Under each side of the drone's wing hangs a boom with two lift motors. It is screwed up to the wing at two places, and I need the piece inside the wing that takes those screws: four per aircraft, 600 a year.

Two plywood ribs, 6 mm thick, run fore and aft with 80 mm between their inner faces, and the boom lies midway. The ribs can be cut to suit. The boom's clamp has a flat deck, 66 mm wide across the ribs, 36 mm long and 4 mm thick, with four holes for M4 screws 56 mm apart across and 22 mm along. They come from below, and nothing can be reached from above once the wing is skinned.

If one motor pulls fully while the other idles, a single place sees 500 N, up or down. Booms get damaged and are changed in the field, so the threads must last.

The load can pull either way, so glue alone shouldn't hold this piece. I give the plate a tenon 24 mm wide at each end, which fills a closed slot through the rib. Up or down, 250 N then bears on 24 x 6 mm of plywood, under 2 MPa, and the glue only keeps it from rattling.

It is laser-cut from 6 mm 6061-T6. The body is 79.8 mm long, so it fits between the ribs with 0.2 mm of play, and 36 mm wide like the deck. The screws stand 12 mm from the ribs, and so 15 mm from the middle of the tenon's bearing. At the pair of holes, 250 N x 15 mm on 168 mm³ gives only 22 MPa. Strength would allow a thinner plate, but the thickness gives the M4 threads 6 mm of metal, one and a half diameters, for repeated changes in the field.

A slot of 42 x 18 mm in the middle takes out weight. The 18 mm of width left beside it see 35 MPa, which is still little.

CAD program (CadQuery, mm):

```python
"""Saddle plate."""

import cadquery as cq

FIT = 0.2  # play across a slot, tenon or bonded hole
PLY_THICK = 6
BOOM_RIB_X = 43
SADDLE_PLATE = (6, 36, 24)
DECK_HOLES = (56, 22)


def flat(thickness):
    """The underside of a plate that lies evenly about z = 0."""
    return cq.Workplane("XY", origin=(0, 0, -thickness / 2))


def corners(length, width):
    return [(i * length / 2, k * width / 2) for i in (1, -1) for k in (1, -1)]


thick, width, tenon = SADDLE_PLATE
plate = (
    flat(thick)
    .rect(2 * BOOM_RIB_X - PLY_THICK - FIT, width)
    .extrude(thick)
    .union(flat(thick).rect(2 * BOOM_RIB_X + PLY_THICK, tenon).extrude(thick))
    .cut(flat(thick).slot2D(42, 18).extrude(thick))
    .cut(flat(thick).pushPoints(corners(*DECK_HOLES)).circle(2).extrude(thick))
)

result = plate
```
